A drone's 6 kg cleaning kit bolts to this part, which passes the load into the airframe. All positions are from the kit's spigot.

- The kit brings a 12 mm spigot, a 4 mm dowel 24 mm to the right, and four M4 screws on a 28 mm square.
- The airframe offers four M4 threads, 12 mm fore and aft and 35.5 mm to each side.
- The keel above it is lowest in the middle and rises 1 degree to each side.
- A loose hatch, 61 mm wide and flush in the keel, must be held shut by the part.
- A 19 mm round connector is centred 34 mm ahead.
- Load: 59 N steady, three times that in a hard landing.
- Wet, with detergent; kits are changed often.
- 8,000 a year.

Kits come and go, so the threads and the spigot's bore must be metal. The section is the same all along the aircraft, so I extrude it in 6061-T6 and saw it to 43 mm. The holes are then drilled, reamed and tapped in a jig, and the dowel's slot is milled in it too.

The dowel enters a slot 4 mm wide and 4.4 mm long, with its length toward the spigot. A round hole, like the spigot's, would leave a few hundredths of play, while the spacing can be 0.05 mm out, so some kits would jam. The kit's four screws go into stainless M4 wire inserts, 4 mm long, in holes drilled 4.2 mm, because bare aluminium wears and seizes under steel screws that are often undone in the wet. The inserts have a dry lubricant coating, since stainless screws can gall in plain ones, and are wound in after anodising.

The section is 84 mm wide with a flat underside for the kit. Its top has the keel's shallow V, so it bears across the full width and clamps the hatch. That makes it 5 mm thick in the middle and 5.7 mm at the edges. The lower edges are bevelled 3 mm.

At 3 g each side carries 88 N over 35.5 − 14 = 21.5 mm, or 1.9 N m. Across the spigot's bore (43 − 12) × 5²/6 = 129 mm³ remains, so the stress is 15 MPa. The 5 mm also houses the 4 mm inserts.

The front edge stops 3 mm short of the connector. Anodising resists mild detergent.

The model, in build123d:

```python
"""Payload plate. x runs aft, y to the right and z up; the kit's spigot is at x = -112, y = 0, and the underside at z = -15."""

import math
from build123d import *

DRAFT = 1
KEEL_W = -10
PAYLOAD_U, PAYLOAD_SIZE, PAYLOAD_W = -112, (43, 84), -15
PAYLOAD_POSTS = [(PAYLOAD_U + u, y) for u in (-12, 12) for y in (-35.5, 35.5)]
PAYLOAD_HOLES = [(PAYLOAD_U + u, y) for u in (-14, 14) for y in (-14, 14)]  # four M4 wire inserts for the cleaning kit
PAYLOAD_SPIGOT, SPIGOT_D = (PAYLOAD_U, 0), 12
PAYLOAD_DOWEL, DOWEL_SLOT = (PAYLOAD_U, 24), (4.4, 4)  # the slot's length points at the spigot and takes up errors of spacing


def lean(length, angle):
    return length * math.tan(math.radians(angle))


def outline(points, radius=0, inset=0.0):
    """A polygon, set in by inset, with one radius for all corners or one for each."""
    radii = radius if isinstance(radius, (list, tuple)) else [radius] * len(points)
    with BuildSketch() as sketch:
        Polygon(*points[::1 if sum(a[0] * b[1] - a[1] * b[0] for a, b in zip(points, [*points[1:], points[0]])) > 0 else -1], align=None)
        if inset:
            offset(amount=-inset, kind=Kind.INTERSECTION)
        for point, r in zip(points, radii):
            if r and r > inset:
                fillet(sketch.vertices().sort_by_distance((*point, 0))[0], r - inset)
    return sketch.sketch


def payload_section():
    half = PAYLOAD_SIZE[1] / 2
    top = KEEL_W + lean(half, DRAFT)
    return [(3 - half, PAYLOAD_W), (half - 3, PAYLOAD_W), (half, PAYLOAD_W + 3), (half, top), (0, KEEL_W), (-half, top), (-half, PAYLOAD_W + 3)]


with BuildPart() as plate:
    extrude(Plane.YZ.offset(PAYLOAD_U) * outline(payload_section()), PAYLOAD_SIZE[0] / 2, both=True)
    with Locations(*PAYLOAD_POSTS):
        Hole(2.25, 30)
    with Locations(PAYLOAD_SPIGOT):
        Hole(SPIGOT_D / 2, 30)
    with BuildSketch(Plane.XY.offset(PAYLOAD_W)):
        with Locations(PAYLOAD_DOWEL):
            SlotOverall(*DOWEL_SLOT, rotation=90)
    extrude(amount=10, mode=Mode.SUBTRACT)
    with Locations(*PAYLOAD_HOLES):
        Hole(2.1, 30)  # drilled 4.2, then tapped for the inserts

result = plate.part
```
